- Seals the cover over the belts in a robot's forearm against grinding dust and spatter; there is no pressure and no oil bath.
- Datum: the wrist pulley's axis, x toward the wrist, y up.
- Outline of both castings: arc R55 at (0, 0), arcs R12 at (−386, 8) and (−386, −74), and along the top a hollow arc R700 centred at (−290, 723), all joined by tangents.
- The forearm's milled rim is 8 wide inward from that outline; the cover's flange is 11 wide.
- Seven M3 screws: (51, 0), (−75, 41.4), (−225, 22), (−391.7, 13.7), (−391.7, −79.7), (−224.9, −69.1), (−75, −57.2).
- The cover is designed to stand 0.8 off the rim when tight.
- It comes off for belt changes. 400 a year.

With up to 167 mm between screws, the seal has to close under light pressure, so I take soft sheet rather than a hard fibre gasket. It has to be closed-cell nitrile sponge, which also stands stray grease. A 1 mm sheet squeezed to 0.8 is a fifth of its thickness, and sponge gives that at under 0.1 MPa. Solid NBR won't do: it keeps its volume, so the 7.7 that lie on the rim would have to spread to 9.6, about 1 to each side, and would show outside. Even if it slid freely, that takes some 1.4 MPa at 60 Shore A, or 11 kN over the 1,040 round the rim, which is nearly all that seven M3 give at 1 N m; between dry faces it takes far more. Full torque would crush the sponge, so each screw goes 0.4 of a turn past contact, with threadlocker.

The outer edge stays 0.3 inside the castings, so that no rubber shows. The inner edge lies 10 in from the outline, 2 past the forearm's rim but still under the cover's flange. This leaves 4.3 of rubber inside each 3.4 hole instead of 2.3, and the ring tears less easily when it is peeled off.

A plotter cuts it in one piece from sheet with knife and punch, which needs no die at this volume. Nitrile sponge mostly holds PVC, which gives off hydrogen chloride under a laser. The long gaps between screws are the weak spot: the cover's stiffness has to carry the squeeze there, and a dust test should look at them first.

The model, in CadQuery:

```python
"""Belt gasket."""

import math
import cadquery as cq

CLEAR = {3: 3.4, 4: 4.5, 5: 5.5, 6: 6.6, 8: 9, 10: 11, 12: 13.5, 14: 15.5, 16: 18, 20: 22}


def polar(r, degrees, centre=(0, 0)):
    return centre[0] + r * math.cos(math.radians(degrees)), centre[1] + r * math.sin(math.radians(degrees))


def belted(*circles):
    """The outline of a string drawn anticlockwise round circles (x, y, r); it bends inward round those with a negative r."""
    runs = []
    for (x0, y0, r0), (x1, y1, r1) in zip(circles, circles[1:] + circles[:1]):
        side = math.degrees(math.atan2(y1 - y0, x1 - x0) - math.acos((r0 - r1) / math.hypot(x1 - x0, y1 - y0)))
        runs.append((side, polar(r0, side, (x0, y0)), polar(r1, side, (x1, y1))))
    belt = cq.Workplane("XY").moveTo(*runs[-1][2])
    for (x, y, r), (came, _, _), (goes, end, far) in zip(circles, runs[-1:] + runs[:-1], runs):
        sweep = (goes - came) % 360 - 360 * (r < 0)
        belt = belt.threePointArc(polar(r, came + sweep / 2, (x, y)), end).lineTo(*far)
    return belt.close()


def closest(wire, near):
    """The point (x, y) of a wire of lines and arcs that lies closest to another."""
    point = cq.Vector(near[0], near[1], 0)
    vertex = cq.Vertex.makeVertex(near[0], near[1], 0)
    edge = min(wire.Edges(), key=lambda e: e.distance(vertex))
    if edge.geomType() == "CIRCLE":
        centre = edge.arcCenter()
        at = centre + (point - centre).normalized() * edge.radius()
    else:
        start, along = edge.startPoint(), edge.tangentAt(0)
        at = start + along * (point - start).dot(along)
    return at.x, at.y


ROOT_X = -400
TIP_R = 55
RIM = 8
ROOT_LOW = -86
ROOT_HIGH = 20
GASKET_SHEET = 1


def cover_outline(inset=0):
    """The forearm seen from its covered side."""
    r = 12
    return belted((ROOT_X + 2 + r, ROOT_LOW + r, r - inset), (0, 0, TIP_R - inset), (-290, 723, -700 - inset), (ROOT_X + 2 + r, ROOT_HIGH - r, r - inset))


COVER_SCREWS = [closest(cover_outline(RIM / 2).val(), near) for near in ((-392, 14), (-392, -80), (-225, 22), (-225, -68), (-75, 41), (-75, -57), (TIP_R, 0))]

gasket = (
    cover_outline(0.3)
    .extrude(GASKET_SHEET)
    .cut(cover_outline(RIM + 2).extrude(GASKET_SHEET))
    .faces(">Z")
    .workplane(origin=(0, 0, 0))
    .pushPoints(COVER_SCREWS)
    .hole(CLEAR[3])
)

result = gasket
```
